- The writing surface of a child's desk; it also closes the case below and carries a removable hutch.
- Datum: middle of the rear edge, at the underside.
- The case is flush at the rear, 1,190 mm wide and 558 mm deep, and is glued to this part. Two walls support it 494 mm apart.
- 3.5 mm screws come up from below. Four enter 12 mm, at 533 mm forward and 160 and 480 mm to each side. Six enter 15 mm, at 32.5 mm forward, 45 mm to each side of the middle and of points 405 mm out.
- The hutch, about 23 kg, stands flush with the rear edge. Nothing may show on the surface when it is off.
- Shut drawer handles reach 571.5 mm forward and should not stand proud.
- 450 N spread over the surface; sag under 2 mm.
- Painted white; forearms rest on the edge.
- Space: 1,350 x 650 mm. 3,000 a year.

This is a wide painted board glued down all round, so it must not move with the seasons. MDF does that, and a router can mould its edges directly.

The deepest screws enter 15 mm. Stock 18 mm board leaves 3 mm over their tips, and the 15.5 mm pilots stop 2.5 mm short of the surface. Between the walls the board takes about 182 N of the load and sags 5 x 182 x 494³ / (384 x 3,000 x 278,000) = 0.3 mm.

The size is 1,219 x 572 mm. That covers the handles and overhangs the case by 14.5 mm at each end.

The front and both ends are moulded: an 8 mm round above for forearms, a 4 mm round below, and a 2 mm step set 11 mm in from the edge. The step's upper edge has a 1 mm radius, because forearms rest there and a square edge would press into them. The two front corners would be sharp on a child's desk, so they are sanded to a 1 mm radius before painting; the program draws them square. The rear edge stays square, flush with the case and hutch. All ten pilots are drilled from below.

CAD program (FreeCAD, mm):

```python
"""Desk top."""

import FreeCAD as App
import Part
from FreeCAD import Vector

WIDTH = 1219
DESK_DEPTH = 572
BOARD = 18
EDGE_STEP, EDGE_W, NOSE_R, UNDER_R = 2, 11, 8, 4  # moulded edge
STEP_R = 1  # on the step's upper edge, where forearms rest
PILOT = (2.5, 15.5)
POST = 50
POST_X = 570
FRONT_Y = -533
SPAN = POST_X - POST / 2
BAY = 280
STACK_X = SPAN - BAY / 2
TOP_SCREWS = (-480, -160, 160, 480)
REAR_T = 25
CLEAT = 15
CLEAT_UP_FIX = 45


def both(offset, middle=0):
    return middle - offset, middle + offset


def round_edges(shape, z, radius):
    """Fillet the front and side edges at height z, leaving the back edge square."""
    edges = [
        e for e in shape.Edges
        if all(abs(v.Z - z) < 1e-4 for v in e.Vertexes) and e.CenterOfMass.y < -1
    ]
    return shape.makeFillet(radius, edges)


def moulded_top(depth):
    # The front corners are drawn sharp; sand them to a 1 mm radius before painting.
    raised = Part.makeBox(
        WIDTH - 2 * EDGE_W, depth - EDGE_W, EDGE_STEP,
        Vector(EDGE_W - WIDTH / 2, EDGE_W - depth, BOARD - EDGE_STEP),
    )
    raised = round_edges(raised, BOARD, STEP_R)
    board = Part.makeBox(WIDTH, depth, BOARD - EDGE_STEP, Vector(-WIDTH / 2, -depth, 0))
    board = round_edges(board, BOARD - EDGE_STEP, NOSE_R)
    board = round_edges(board, 0, UNDER_R)
    return board.fuse(raised).removeSplitter()


screws = [(x, FRONT_Y) for x in TOP_SCREWS]
for middle in (0, *both(STACK_X)):
    screws += [(x, -REAR_T - CLEAT / 2) for x in both(CLEAT_UP_FIX, middle)]

diameter, depth = PILOT
pilots = [Part.makeCylinder(diameter / 2, depth, Vector(x, y, 0)) for x, y in screws]

result = moulded_top(DESK_DEPTH).cut(pilots)
Part.show(result)
```
